- Holds a laser fibre's socket at the right height above a lens, and keeps dust out of the beam.
- Datum: the top face of the lens body, on the beam's axis.
- Lens body: 78 mm square, with a 38 mm bore. The lens mount lies 4 mm down and must be held there. Four M4 threads on 68 mm, 12 deep, at 45° to the sides.
- Fibre socket: seat 110 mm up, flange 47 mm, spigot 30 mm and 4 long, four M3 on 40 mm, in line with the M4.
- The beam needs up to 30 mm clear.
- Load: socket and plug weigh 0.4 kg. Allow a 50 N side pull from the fibre, 238 mm up.
- Handled at every lens change; 400 needed yearly.

Socket and lens must share one axis, so both spigot fits and the 30 mm bore are turned on one piece of 6061-T6.

The lower spigot is 4 mm long: it centres the barrel in the lens body and holds the lens mount down. The foot is turned at 82 mm, then milled to a 64 mm square that keeps metal only where the four screws are. It is 19 mm thick. The side pull asks 50 x 0.238 = 12 N m, about 125 N in each M4.

Above the foot the barrel steps down from 56 to 47 mm, which leaves the screw heads 2.5 mm of room and matches the socket's flange. The wall at the top is 8.5 mm, enough for M3 threads. Two shallow grooves give fingers a grip. Tumbling finishes it.

The part in FreeCAD (millimetres):

```python
"""Collimator barrel. Z points up along the beam; the lens body's top face, the brief's datum, lies at Z = 54."""

import math
import FreeCAD as App
import Part
from FreeCAD import Vector

Z = Vector(0, 0, 1)
O = Vector(0, 0, 0)
LEAD_IN = 0.5
PLAY = 0.04
PITCH = {3: 0.5, 4: 0.7, 5: 0.8, 6: 1, 8: 1.25, 10: 1.5, 12: 1.75, 16: 2}
CLEAR = {3: 3.4, 4: 4.5, 5: 5.5, 6: 6.6, 8: 9, 10: 11, 12: 13.5, 16: 17.5}
COLLIMATOR_FOOT = (64, 13, 54, 73)  # side, corner, bottom, top
BARREL_BOLTS = (4, 68, 4, 45)  # m, pcd, count, start
SOCKET_BOLTS = (3, 40, 4, 45)
COLLIMATOR_TOP = 164
LENS = 38
GRIP_RINGS = (122, 146)


def circle_of(bolts, height):
    """The places of a ring of screws."""
    m, pcd, count, start = bolts
    turns = [math.radians(start + 360 * k / count) for k in range(count)]
    return [Vector(pcd / 2 * math.cos(t), pcd / 2 * math.sin(t), height) for t in turns]


def spun(profile):
    """Revolves a profile of (diameter, height)."""
    points = [Vector(d / 2, 0, z) for d, z in profile]
    return Part.Face(Part.makePolygon(points + points[:1])).revolve(O, Z, 360)


def drill(points, d, depth):
    """Round holes, from the points up."""
    return [Part.makeCylinder(d / 2, depth, p) for p in points]


def tap(points, m, depth):
    """Tapped holes, from the points down. The core hole runs on below the thread."""
    core = depth + 2 * PITCH[m]
    hole = spun([(0, 0), (m, 0), (m, -depth), (m - PITCH[m], -depth), (m - PITCH[m], -core), (0, -core)])
    return [hole.translated(p) for p in points]


side, corner, foot, shoulder = COLLIMATOR_FOOT
start = foot - 4
spigot = LENS - PLAY

# The turned outside, with its square outer corners broken
outside = [
    (0, start), (spigot - 2 * LEAD_IN, start), (spigot, start + LEAD_IN), (spigot, foot),
    (56, foot), (56, 84 - LEAD_IN), (56 - 2 * LEAD_IN, 84),
    (50, 84), (50, 104 - LEAD_IN), (50 - 2 * LEAD_IN, 104),
    (47, 104),
]
# Turned grooves, a grip for the fingers
for level in GRIP_RINGS:
    outside += [(47, level - 1.5), (44, level - 1.5), (44, level + 1.5), (47, level + 1.5)]
outside += [(47, COLLIMATOR_TOP - LEAD_IN), (47 - 2 * LEAD_IN, COLLIMATOR_TOP), (0, COLLIMATOR_TOP)]

# The square foot
flange = Part.makeBox(side, side, shoulder - foot, Vector(-side / 2, -side / 2, foot))
flange = flange.makeFillet(corner, [e for e in flange.Edges if e.BoundBox.ZLength > 1])

barrel = spun(outside).fuse(flange).removeSplitter()

# The bore
barrel = barrel.cut(spun([
    (0, start), (30 + 2 * LEAD_IN, start), (30, start + LEAD_IN),
    (30, COLLIMATOR_TOP - LEAD_IN), (30 + 2 * LEAD_IN, COLLIMATOR_TOP), (0, COLLIMATOR_TOP),
]))

# The screw holes
barrel = barrel.cut(drill(circle_of(BARREL_BOLTS, foot), CLEAR[BARREL_BOLTS[0]], shoulder - foot))
barrel = barrel.cut(tap(circle_of(SOCKET_BOLTS, COLLIMATOR_TOP), SOCKET_BOLTS[0], 8))

result = barrel
Part.show(result)
```
